Two plates, inner faces 110 mm apart, form the backbone of a 16 kg unmanned helicopter. Left and right must be interchangeable.

Holes are x/z in mm, from the rotor axis and the ground.
- M4: gear case ±30/351; mast bearing -3/484, 13/484; engine -24.7/259, -9.7/259, 110.8/259, 125.8/259; tank -178/194, -82/194; rear leg -370/302, -290/258; hatch -85/258, -85/332; front leg 113.2/322.5, 141.4/346.5, 152.2/276.8, 180.3/300.9; ribs 253/300, 253/420, -247/250, -247/428.
- M3: grille 418/360, 462/334; cross-members 284/247.5, 470/247.5, 226/341, 390/341, 76/436, 76/454, -42/218, -42/262, -42/312.
- Two 40 x 20 servos, centred at -50.5/445 and 215/255, M3 holes 48 x 10 apart.
- M8 socket: -85/348.
- Landing: 470 N upward from each front leg, 240 mm ahead of the middle of its four bolts, which screw into cross-members.
- Outdoors, -5 to +40 °C; 40 a year.

The plate ties some forty fixing points together in one plane and should weigh little. I cut it from 2 mm 6061-T6 sheet by laser, which places every hole in one run and needs no tool for 40 a year.

Cross-members take the leg's sideways moment. In the plate, 470 N at 240 mm puts 800 N on each M4 bolt, 35 mm from their middle. With 118 N direct, a hole bears up to 920 / 8 mm² = 115 MPa, under half of the sheet's 240 MPa yield.

Eleven windows remove metal between the load paths and give access. Their corners have 6 mm radii, the outline 8 mm, to avoid sharp notches. Full-height posts stay where bolts line up: 28 mm wide at x = -85 and 34 mm at the rear rib.

Both servo openings and the socket hole are cut in every plate, used or not, so one pattern serves both sides. Servo openings have 0.3 mm of room all round.

The part in build123d (millimetres):

```python
"""Side plate. It lies flat: x is the brief's x, and y is the brief's height z."""

import math
from functools import cache
from build123d import *

X, Y, Z = Vector(1, 0, 0), Vector(0, 1, 0), Vector(0, 0, 1)
CUT = Mode.SUBTRACT
CLEAR = {2: 2.4, 2.5: 2.9, 3: 3.4, 4: 4.5, 5: 5.5}  # clearance holes for metric screws
BALL_X = 434
FRAME_Y, PLATE = 55, 2  # inner faces and thickness of the side plates
MODULE, GEAR_TEETH, PINION_TEETH = 1, 93, 20
BELT_CENTRES = 86.8
LAY_X = -MODULE * (GEAR_TEETH + PINION_TEETH) / 2
ENGINE_X = LAY_X + BELT_CENTRES
ENGINE_Z, BELT_Z, CASE_Z, BLOCK_Z, SERVO_Z = 245, 304, 341, 478, 445


def at(origin, z=Z, x=None):
    """A place with its z axis, and its x axis where that matters."""
    return Plane(origin=Vector(origin), x_dir=x, z_dir=Vector(z)).location


def polar(r, degrees):
    return r * math.cos(math.radians(degrees)), r * math.sin(math.radians(degrees))


def corners(x, y):
    return [(x, y), (-x, y), (-x, -y), (x, -y)]


def outline(points, radius=0.0, plane=Plane.XY):
    """A closed sketch through (u, v) or (u, v, corner radius)."""
    p, edges, ends = [Vector(*q[:2]) for q in points], [], []
    for i, q in enumerate(points):
        r = q[2] if len(q) > 2 else radius
        a, b = (p[i - 1] - p[i]).normalized(), (p[(i + 1) % len(p)] - p[i]).normalized()
        half = math.acos(max(-1, min(1, a.dot(b)))) / 2
        ends.append((p[i] + a * r / math.tan(half), p[i] + b * r / math.tan(half)))
        edges.append([Edge.make_three_point_arc(ends[i][0], p[i] + (a + b).normalized() * (r / math.sin(half) - r), ends[i][1])] if r else [])
    for i, (start, _) in enumerate(ends):
        if (start - ends[i - 1][1]).length > 1e-6:
            edges[i].insert(0, Edge.make_line(ends[i - 1][1], start))
    return plane * Face(Wire([e for pair in edges for e in pair]))


def block(x0, x1, y0, y1, z0, z1):
    return Solid.make_box(x1 - x0, y1 - y0, z1 - z0, Plane((x0, y0, z0)))


def rod(start, way, d, length):
    return Solid.make_cylinder(d / 2, length, Plane(Vector(start), z_dir=Vector(way)))


def hole(start, way, d, depth):
    add(rod(start, way, d, depth), mode=CUT)


GRILLE_SCREWS = [(418, 360), (462, 334)]
HATCH_SCREWS = [(-85, 258), (-85, 332)]
FRONT_RIB_X = 265
REAR_RIB_X = -235
RIB_SCREWS = {FRONT_RIB_X: (300, 420), REAR_RIB_X: (250, 428)}
RIB_FOOT = -12  # where a rib's screws lie from its web
SPAR_RAKE = 49.5
SPAR_FOOT = (126, FRAME_Y + PLATE, 336)


def spar_socket(side):
    """On a side plate: x runs with the spar, z stands out of the plate."""
    dx, dz = polar(1, -SPAR_RAKE)
    return at((SPAR_FOOT[0], side * SPAR_FOOT[1], SPAR_FOOT[2]), Y * side, (dx, 0, dz))


REAR_LEG_BOLTS = [(-370, 302), (-290, 258)]
SPACER_D = 8
SERVO_CASE, SERVO_HOLES = (-30, 10, -10, 10), [(x, y) for x in (-34, 14) for y in (-5, 5)]
HORN_HOLES = (20, 12)
TANK_X = -130
TANK_SPACERS = [(TANK_X + dx, 194) for dx in (-48, 48)]
TANK_Z, FEED_AT = TANK_SPACERS[0][1] + SPACER_D / 2, (20, 20)
SHEET = 1.5
LOWER_TRAY, UPPER_TRAY, BRACKET_X = (372, 236.5), (302, 330), 65  # x and z of the trays' middles
CHANNEL_HOLE = 11
STRAP_XS = (300, 375)
GIMBAL_MOUNTS, BOX_MOUNTS, BOX_X = corners(26, 33), corners(22, 16), 351
POWER_HOLES = corners(38, 42)
POWER_X = 250
SWASH_R = 45  # of the lower ring's balls
SIDE_SERVO_X = -SWASH_R / 2 - HORN_HOLES[0] + 2
THROTTLE_SERVO, CHARGE_SOCKET = (225, 255), (-85, 348)  # the same hole in the right plate takes the fuel coupling
SOCKET_BOLTS = [(x, y) for x in (2, 62) for y in (-18.5, 18.5)]
CASE_LUGS, BLOCK_SCREWS = (-30, 30), (-3, 13)
LUG = (24, 12, 12)
LUG_XS = (-47.5, 88)
LUG_SCREWS = (-7.5, 7.5)
FIREWALL_X = -31
FIREWALL_Z = 256
FIREWALL_H = 132
SHELF_Z = 290
FIREWALL_NOTCHES = [(SHELF_Z - 4 * SHEET, 31), (BELT_Z - 6, 43)]  # foot and half width: beside the shelf, and round pulley and belt
CASE_H = 20
BLOCK_H = 12
MOUNT_H = 8
PLATE_EDGE = [(-382, 291), (-298, 243), (-178, 183), (-48, 183), (-18, 236), (482, 236), (482, 333), (452, 345), (422, 370), (270, 434), (100, 470), (24, 494), (-14, 494), (-90, 467), (-254, 438), (-382, 316)]
PLATE_WINDOWS = [[(-352, 312), (-290, 276), (-260, 270), (-260, 402)], [(-226, 228), (-178, 208), (-99, 208), (-99, 316), (-226, 316)], [(-226, 330), (-99, 330), (-99, 448), (-226, 426)],
                 [(-71, 208), (-55, 208), (-55, 336), (-71, 336)], [(-24, 272), (121, 272), (90, 312), (90, 336), (-24, 336)],
                 [(-71, 366), (92, 366), (92, 420), (-71, 420)], [(4, 434), (62, 434), (62, 464), (4, 464)],
                 [(108, 366), (150, 362), (240, 358), (240, 424), (108, 452)], [(200, 280), (240, 280), (240, 324), (172, 336)], [(274, 264), (466, 264), (466, 324), (274, 324)], [(274, 356), (380, 356), (380, 374), (274, 418)]]
CHANNELS = {
    "lower": (216, [(BALL_X - LOWER_TRAY[0], 0, 42), *((BALL_X - LOWER_TRAY[0] + x, y, CLEAR[3]) for x, y in GIMBAL_MOUNTS)],
              [(x - LOWER_TRAY[0] - 9, x - LOWER_TRAY[0] + 9, y - 2.5, y + 2.5) for x in STRAP_XS for y in (-25, 25)] + [(-58, -12, -16, 16)], (-88, 98)),
    "upper": (204, [*((POWER_X - UPPER_TRAY[0] + x, y, CLEAR[3]) for x, y in POWER_HOLES), *((BOX_X - UPPER_TRAY[0] + x, y, CLEAR[3]) for x, y in BOX_MOUNTS)], [(-80, -24, -24, 24), (-9, 5, -31, 31)], (-76, 88)),
    "bracket": (34, [(y, HORN_HOLES[0] - 2 + x, CLEAR[3]) for x, y in SERVO_HOLES], [(-10.3, 10.3, HORN_HOLES[0] - 32.3, HORN_HOLES[0] + 8.3)], (-9, 9)),
    "firewall": (FIREWALL_H, [(TANK_Z + FEED_AT[1] - FIREWALL_Z, FEED_AT[0], 8)], [(z - FIREWALL_Z, FIREWALL_H, -half, half) for z, half in FIREWALL_NOTCHES], (-38, 6, 56)),
}
CHANNEL_PLACES = {"lower": Pos(LOWER_TRAY[0], 0, LOWER_TRAY[1]), "upper": Pos(UPPER_TRAY[0], 0, UPPER_TRAY[1]), "bracket": at((BRACKET_X, 0, SERVO_Z), X, Z),
                  "firewall": at((FIREWALL_X, 0, FIREWALL_Z), -X, Z)}


def in_plate(place, x, y):
    point = (place * Pos(x, y, 0)).position
    return point.X, point.Z


def channel_screws(name):
    return [in_plate(CHANNEL_PLACES[name] * Pos(0, 0, CHANNEL_HOLE), x, 0) for x in CHANNELS[name][3]]


def socket_bolts():
    return [in_plate(spar_socket(1), x, y) for x, y in SOCKET_BOLTS]


def rib_screws(x):
    return [(x + RIB_FOOT, z) for z in RIB_SCREWS[x]]


CASE_SCREWS = [(x, CASE_Z + CASE_H / 2) for x in CASE_LUGS]
BEARING_BLOCK_SCREWS = [(x, BLOCK_Z + BLOCK_H / 2) for x in BLOCK_SCREWS]
ENGINE_LUG_SCREWS = [(ENGINE_X + x + dx, ENGINE_Z + MOUNT_H + LUG[2] / 2) for x in LUG_XS for dx in LUG_SCREWS]


@cache
def make_side_plate():
    with BuildPart() as p:
        extrude(outline(PLATE_EDGE, 8), PLATE)
        for window in PLATE_WINDOWS:
            extrude(outline(window, 6), PLATE, dir=Z, mode=CUT)
        for x, z in ((SIDE_SERVO_X, SERVO_Z), THROTTLE_SERVO):
            add(block(x + SERVO_CASE[0] - 0.3, x + SERVO_CASE[1] + 0.3, z - 10.3, z + 10.3, 0, PLATE), mode=CUT)
            add([rod((x + u, z + v, 0), Z, CLEAR[3], PLATE) for u, v in SERVO_HOLES], mode=CUT)
        hole((*CHARGE_SOCKET, 0), Z, 8.2, PLATE)
        large = [*CASE_SCREWS, *BEARING_BLOCK_SCREWS, *ENGINE_LUG_SCREWS, *TANK_SPACERS, *REAR_LEG_BOLTS, *HATCH_SCREWS, *socket_bolts(), *rib_screws(FRONT_RIB_X), *rib_screws(REAR_RIB_X)]
        small = [*GRILLE_SCREWS, *(q for name in CHANNELS for q in channel_screws(name))]
        add([rod((*q, 0), Z, CLEAR[d], PLATE) for d, points in ((4, large), (3, small)) for q in points], mode=CUT)
    return p.part


result = make_side_plate()
```
